Job: close the top of the box-shaped main arm of a lift assist, so that it resists bending and twist.

Datum is the arm's root pivot, with distances measured along the top edge toward the tip. The two side plates are 6.35 thick, with inner faces 88.9 apart. Their top edges run straight from 60 behind the pivot to 1,420 ahead of it. The box is 150 deep at the pivot and about 134 deep at 1,280.

A 6 mm air tube leaves at 1,280, rising 1 in 2 toward the tip, through an oval grommet that fits a 56 x 18 opening and leaves 51 x 13 clear.

Bending is 3.8 kN m at the pivot and falls toward the tip. Twist is up to 2.7 kN m along the whole length. Dry indoor use, 40 arms a year.

A flat S355 plate, 6.35 thick like the sides, is laser-cut to fit between them at 88.9. If it took all the bending, its stress at the pivot would be 3.8e6 / 144 / (88.9 x 6.35) = 47 MPa. Stress doesn't call for anything thicker.

Twist is the reason for a continuous plate. Near the tip the closed box carries 2.7e6 / (2 x 95 x 128) = 111 N/mm round its walls, or 17 MPa. I lay the slot's 56 mm along the arm, so it takes only 18 from the width, and the shear beside it rises to about 22 MPa. Laid across, it would leave 33 mm, and the grommet would give the slanting tube 13 mm along the arm, where it needs 2 x 6.35 + 2.24 x 6 = 26 mm to pass the plate alone.

The plate runs from 55 behind the pivot to 1,405 ahead, just inside the straight edges. It is a plain rectangle with one slot, so it needs no further machining.

The model, in build123d:

```python
"""Arm top. x = 0 is at the root pivot and the tip lies toward -x; z = 0 is the plate's underside."""

from build123d import *

T6 = 6.35
ARM_LENGTH = 1450
ARM_W = 101.6
ARM_INSIDE = ARM_W - 2 * T6
ARM_TOP_SPAN = (-ARM_LENGTH + 45, 55)
BRAKE_SLOT = (85, 42, 56, 18)
BRAKE_EXIT_X = -ARM_LENGTH + 170

start, end = ARM_TOP_SPAN
with BuildPart() as top:
    with BuildSketch():
        with Locations(((start + end) / 2, 0)):
            Rectangle(end - start, ARM_INSIDE)
        with Locations((BRAKE_EXIT_X, 0)):
            SlotOverall(*BRAKE_SLOT[2:], mode=Mode.SUBTRACT)
    extrude(amount=T6)

result = top.part
```
